At the motor end of a linear axis, this part holds two 12 x 28 x 8 mm bearings side by side and passes up to 1,020 N of screw thrust, either way, into the base. From the base's end face, the machine bed and the centreline, the screw axis is 41 mm up and the bearings start 6 mm inside; the base offers M5 threads 34.5 mm out at 6.5 and 29 mm up, and 4 mm dowels 35 mm out and 17.5 mm up. It also carries a urethane stop ring (29 mm outside, 18 long) that pushes with up to 2,900 N as it yields 5 mm, before a nut flange with four M5 heads on a 38 mm circle is stopped 27.5 mm inside, side covers whose inner faces are 26 mm out and whose top lips are 20 mm out (M3 screws 5 mm inside, 42 mm up), a strip clamp 65 mm up (M4 screws 10 mm inside, 15 mm out), and outside it a bearing retainer (M4 on 37 mm) and a motor bracket (M4 on 70 mm), while carriage parts pass below 20.7 mm; 1,000 are needed yearly.

Bearing bore and dowel holes must agree, so the plate is milled from a 6061-T6 block with both cut in one holding. At 1,000 a year that avoids a casting tool, and the faces would need machining anyway.

The plate is 12 mm thick and starts 0.5 mm above the bed. The stop ring tips it about its lower edge: 2,900 N x 40.5 mm puts about 2,000 N on each upper M5 screw, which is modest.

A boss reaches 27.5 mm inward and ends as the metal stop. Its underside is 21.5 mm up, so the carriage parts clear it by 0.8 mm. The stop ring sits in a 28.5 mm seat behind a 34 mm well, which gives it room to bulge. Four pockets 6 mm deep swallow the screw heads.

From outside, a 28 mm bore 18 mm deep takes both bearings against a shoulder with a 22 mm hole. Lugs on the boss reach the side covers.

The model, in CadQuery:

```python
"""Bearing plate. x = 0 is the face that lies on the base, and x runs outward.

CLAMP_XS, THRUST_X and PLATE_X1 are measured from the base's other end.
"""

from math import radians, sqrt, tan
import cadquery as cq

PITCH = {3: 0.5, 4: 0.7, 5: 0.8, 6: 1}
TAP_DRILL = {3: 2.5, 4: 3.3, 5: 4.2, 6: 5.1}
CLEARANCE = {3: 3.4, 4: 4.5, 5: 5.5}
COUNTERBORE = {4: (8, 4.5), 5: (9.5, 5.5)}  # across, deep
DRILL_POINT = 140
TAP_RUNOUT = 3  # pitches drilled beyond a blind thread
LEAD_IN = 0.5
BASE_L = 490
WIDTH = 82
AXIS_Z, TOP_Z = 41, 65
CENTRE = [(0, AXIS_Z)]
DATUM_STEP = 0.5
PLATE_SCREWS = [(s * 34.5, z) for s in (-1, 1) for z in (6.5, 29)]
DOWELS = [(s * 35, 17.5) for s in (-1, 1)]
DOWEL_D = 4
CLAMP_XS = (5, 480)
CLAMP_SCREW_Y = 15
CLAMP_THREAD = 8.5
WALL_Y0 = 26
TOP_CHAMFER = 1
SIDE_SCREW_X, SIDE_SCREW_Z = 5, 42
SIDE_THREAD = 7.5
PLATE_W, PLATE_Z0 = WIDTH - 2 * DATUM_STEP, 0.5  # both stay clear of the machine's bed and shoulder, which only the base meets
PLATE_T, PLATE_H, CORNER_CHAMFER = 12, 73, 2
PLATE_BOSS_L = 27.5
BOSS_W, BOSS_Z0, BOSS_LUG_H, BOSS_R, BOSS_CORNER_R = 39, 21.5, 9, 4.5, 1.5  # carriage parts pass under it
BUMPER_L = 18
BUMPER_SQUEEZE = 5
BUMPER_SEAT, BUMPER_HOLE_D, BUMPER_WELL_D = 4, 28.5, 34  # the well gives it room to bulge
BUMPER_WELL = BUMPER_L - BUMPER_SEAT - BUMPER_SQUEEZE
BUMPER_RING_D, BUMPER_RING_W, BUMPER_RING_DEPTH = 30, 1.5, 3  # the bumper swells into this ring in its seat
HEAD_POCKET_DEPTH = 6  # for the heads of the flange screws
PLATE_X1 = BASE_L + PLATE_T
NUT_PCD = 38
THRUST_D = 28
THRUST_X, THRUST_SHOULDER_D = 484, 22
RETAINER_PCD = 37
RETAINER_THREAD = 8
BRACKET_THREAD = 8.2
MOTOR_PCD = 70


def on_x(x, way, points):
    """Places (y, z) on a face at x that looks along way * x."""
    return [cq.Location((x, y, z), (0, 90 * way, 0)) for y, z in points]


def on_y(y, way, points):
    """Places (x, z) on a face at y that looks along way * y."""
    return [cq.Location((x, y, z), (-90 * way, 0, 0)) for x, z in points]


def on_z(z, way, points):
    """Places (x, y) on a face at z that looks along way * z."""
    return [cq.Location((x, y, z), (90 - 90 * way, 0, 0)) for x, y in points]


def bolt_square(pcd, z=AXIS_Z):
    """Four places (y, z) at 45 degrees on a bolt circle about the screw."""
    half = pcd / 2 / sqrt(2)
    return [(a * half, z + b * half) for a, b in ((-1, 1), (1, 1), (1, -1), (-1, -1))]


def turned(outline):
    """A solid of revolution about z from its (radius, z) corners."""
    return cq.Workplane("XZ").polyline(outline).close().revolve(360, (0, 0, 0), (0, 1, 0))


def point_length(d):
    return d / 2 / tan(radians(DRILL_POINT / 2))


def drilled(d, depth):
    return turned([(0, 0), (d / 2, 0), (d / 2, -depth), (0, -depth - point_length(d))])


def stepped(d, depth, core, core_depth):
    return turned([(0, 0), (d / 2, 0), (d / 2, -depth), (core / 2, -depth), (core / 2, -core_depth),
                   (0, -core_depth - point_length(core))])


def tapped(d, depth):
    return stepped(d, depth, TAP_DRILL[d], depth + TAP_RUNOUT * PITCH[d])


def bored(d, depth):
    """A flat-bottomed seat with a lead-in."""
    return turned([(0, 0), (d / 2 + LEAD_IN, 0), (d / 2, -LEAD_IN), (d / 2, -depth), (0, -depth)])


def cut(body, form, places):
    """Sinks a hole form into the body, at each place."""
    for place in places:
        body = body.cut(cq.Workplane(obj=form.val().moved(place)))
    return body


def boss(length):
    """The boss, which reaches in between the side covers and carries their screws and the strip."""
    lug = (
        cq.Workplane("YZ", origin=(0, 0, SIDE_SCREW_Z))
        .rect(2 * WALL_Y0, BOSS_LUG_H)
        .extrude(-length)
    )
    return (
        cq.Workplane("YZ", origin=(0, 0, (BOSS_Z0 + TOP_Z) / 2))
        .rect(BOSS_W, TOP_Z - BOSS_Z0)
        .extrude(-length)
        .union(lug)
        .edges("|X")
        .filter(lambda e: abs(e.Center().y) < WALL_Y0 - 1 and abs(e.Center().z - SIDE_SCREW_Z) < BOSS_LUG_H)
        .fillet(BOSS_R)
        .edges("|X")
        .filter(lambda e: abs(e.Center().y) > WALL_Y0 - 1 or e.Center().z < BOSS_Z0 + 1)
        .fillet(BOSS_CORNER_R)
    )


def boss_holes(body, face_x, way, side_x, clamp_x):
    """The bumper's well and seat, and the threads for the side covers and the strip clamp."""
    seat_x = face_x - way * BUMPER_WELL
    body = cut(body, bored(BUMPER_WELL_D, BUMPER_WELL), on_x(face_x, way, CENTRE))
    body = cut(body, bored(BUMPER_HOLE_D, BUMPER_SEAT), on_x(seat_x, way, CENTRE))
    body = body.cut(
        cq.Workplane("YZ", origin=(seat_x - way * BUMPER_RING_DEPTH, 0, AXIS_Z))
        .circle(BUMPER_RING_D / 2)
        .extrude(way * BUMPER_RING_W)
    )
    for s in (-1, 1):
        body = cut(body, tapped(3, SIDE_THREAD), on_y(s * WALL_Y0, s, [(side_x, SIDE_SCREW_Z)]))
        body = cut(body, tapped(4, CLAMP_THREAD), on_z(TOP_Z, 1, [(clamp_x, s * CLAMP_SCREW_Y)]))
    return body


part = (
    cq.Workplane("YZ", origin=(0, 0, (PLATE_Z0 + PLATE_H) / 2))
    .rect(PLATE_W, PLATE_H - PLATE_Z0)
    .extrude(PLATE_T)
    .edges("|X and >Z")
    .chamfer(CORNER_CHAMFER)
    .edges("|X and <Z")
    .chamfer(TOP_CHAMFER)
    .union(boss(PLATE_BOSS_L))
)
part = cut(part, bored(THRUST_D, PLATE_X1 - THRUST_X), on_x(PLATE_T, 1, CENTRE))  # H7, for the 7001 pair
outer_face = cq.Workplane("YZ", origin=(PLATE_T, 0, 0))
part = part.copyWorkplane(outer_face).pushPoints(CENTRE).hole(THRUST_SHOULDER_D)
part = part.copyWorkplane(outer_face).pushPoints(PLATE_SCREWS).cboreHole(CLEARANCE[5], *COUNTERBORE[5])
part = cut(part, tapped(4, RETAINER_THREAD), on_x(PLATE_T, 1, bolt_square(RETAINER_PCD)))
part = cut(part, tapped(4, BRACKET_THREAD), on_x(PLATE_T, 1, bolt_square(MOTOR_PCD)))
part = cut(part, drilled(DOWEL_D, PLATE_T), on_x(PLATE_T, 1, DOWELS))  # reamed to H7, for the dowels
part = boss_holes(part, -PLATE_BOSS_L, -1, -SIDE_SCREW_X, CLAMP_XS[1] - BASE_L)
part = part.cut(
    cq.Workplane("YZ", origin=(-PLATE_BOSS_L, 0, 0))
    .pushPoints(bolt_square(NUT_PCD))
    .circle(COUNTERBORE[5][0] / 2)
    .extrude(HEAD_POCKET_DEPTH)
)

result = part
```
